All the air for a small compressor, up to 27 litres a minute, enters through a felt disc that catches paint mist, and this cap keeps the felt in place and comes off by hand when the felt needs changing. It closes a round boss, 32 mm outside, with a bore 26 mm wide and 8 mm deep; a groove 27.4 mm in diameter runs round the bore from 5.5 to 7.5 mm below the boss's face. The felt, 23 mm across and 4 mm thick, lies on the bore's floor over a 14 mm port, and should be used over its whole area. Needed: 20,000 a year.

Changing felt should take no tool, so the cap snaps in and has a thumb tab reaching 7 mm past the boss. Two fingers, 8 mm wide, are freed by slits from a 1.2 mm skirt. Their beads catch 0.45 mm behind the edge of the groove, and 45° ramps let them go again when the tab is pulled. Bending strain is about 1.5 × 1.2 × 0.45 / 5.95² = 2.3%, which polypropylene bears at every change of felt.

Four pins reach 4.5 mm down and press 0.5 mm into the felt. They hold it flat on the floor and leave an air space under the cap, so air spreads over the disc's whole upper face and not just below the holes. Underneath, a flat floor is open only at the port: 154 of the felt's 415 mm², or 37%. The rest of the felt would lie on solid metal and pass little air. The boss's designer is therefore asked for twelve radial grooves in the floor, 2 mm wide and 1 mm deep, from the port out to a 20 mm circle. With them, no spot of the felt is more than 3 mm from an opening, less than its own thickness of 4 mm, so air passes through the whole disc. They stop 1.5 mm short of the felt's edge, so that no air slips round it, and the cap needs no change to suit them. Until the boss has them, the felt is not used over its whole area. The model below shows only the cap, without these grooves.

Seventeen 2 mm holes give 53 mm². At 27 litres a minute the mean speed is 8 m/s, which costs little suction. The cap is injection-moulded in one piece, with two jaws in the mould to form beads and slits.

CAD program (CadQuery, mm):

```python
"""Intake cap. Four pins hold the felt on the floor of the pocket. Two slit fingers snap into the filter boss, and let go over 45 degree ramps."""

import math
import cadquery as cq

SIDES = (-1, 1)
FILTER_R = 16
FILTER_BORE = 26
FILTER_DEPTH = 8
BEAD_Z = 5.5
CAP_T, CAP_TAB, CAP_TAB_R, CAP_HOLE, CAP_PITCH, CAP_RINGS = 2, 23, 6, 2, 5.2, (1, 6, 10)
FELT_T = 4
SKIRT_L = 7.5
SKIRT_T = 1.2
SKIRT_PLAY = 0.15
BEAD = 0.6
FINGER_W = 8
SLIT_W = 1.2


def turned(*corners):
    """A solid about Z from (radius, z) corners."""
    return cq.Workplane("XZ").polyline(corners).close().revolve()


def polar(radius, angle):
    return radius * math.cos(math.radians(angle)), radius * math.sin(math.radians(angle))


def skirt_box(width):
    return cq.Workplane(origin=(0, 0, -SKIRT_L)).box(width, 2 * FILTER_R, SKIRT_L, centered=(True, True, False))


skirt, ramp = FILTER_BORE / 2 - SKIRT_PLAY, SKIRT_PLAY - BEAD_Z
inside, tip = [(skirt, 0), (skirt - SKIRT_T, 0), (skirt - SKIRT_T + 0.1, -SKIRT_L)], (skirt - 0.1, -SKIRT_L)
fingers = turned(
    *inside, tip, (skirt + BEAD, ramp - BEAD - 0.2), (skirt + BEAD, ramp - BEAD), (skirt, ramp)
).intersect(skirt_box(FINGER_W))

lean = math.degrees(math.acos((FILTER_R - CAP_TAB_R) / (CAP_TAB - CAP_TAB_R)))
upper, lower = (polar(FILTER_R, 180 + side * lean) for side in SIDES)
tips = [(x + CAP_TAB_R - CAP_TAB, y) for x, y in (polar(CAP_TAB_R, 180 + side * lean) for side in SIDES)]
pin = cq.Solid.makeCone(1, 0.9, FILTER_DEPTH - FELT_T + 0.5, dir=cq.Vector(0, 0, -1))
pins = cq.Workplane().polarArray(1.5 * CAP_PITCH, 45, 360, 4).eachpoint(lambda loc: pin.moved(loc))

part = (
    cq.Workplane()
    .moveTo(*lower)
    .threePointArc((FILTER_R, 0), upper)
    .lineTo(*tips[0])
    .threePointArc((-CAP_TAB, 0), tips[1])
    .close()
    .extrude(CAP_T)
    .faces(">Z")
    .edges()
    .fillet(0.6)
    .union(turned(*inside, tip))
    .cut(skirt_box(FINGER_W + 2 * SLIT_W))
    .union(fingers)
    .union(pins)
)
for ring, count in enumerate(CAP_RINGS):
    holes = cq.Workplane().polarArray(ring * CAP_PITCH, 0, 360, count).circle(CAP_HOLE / 2).extrude(CAP_T)
    part = part.cut(holes)

result = part
```
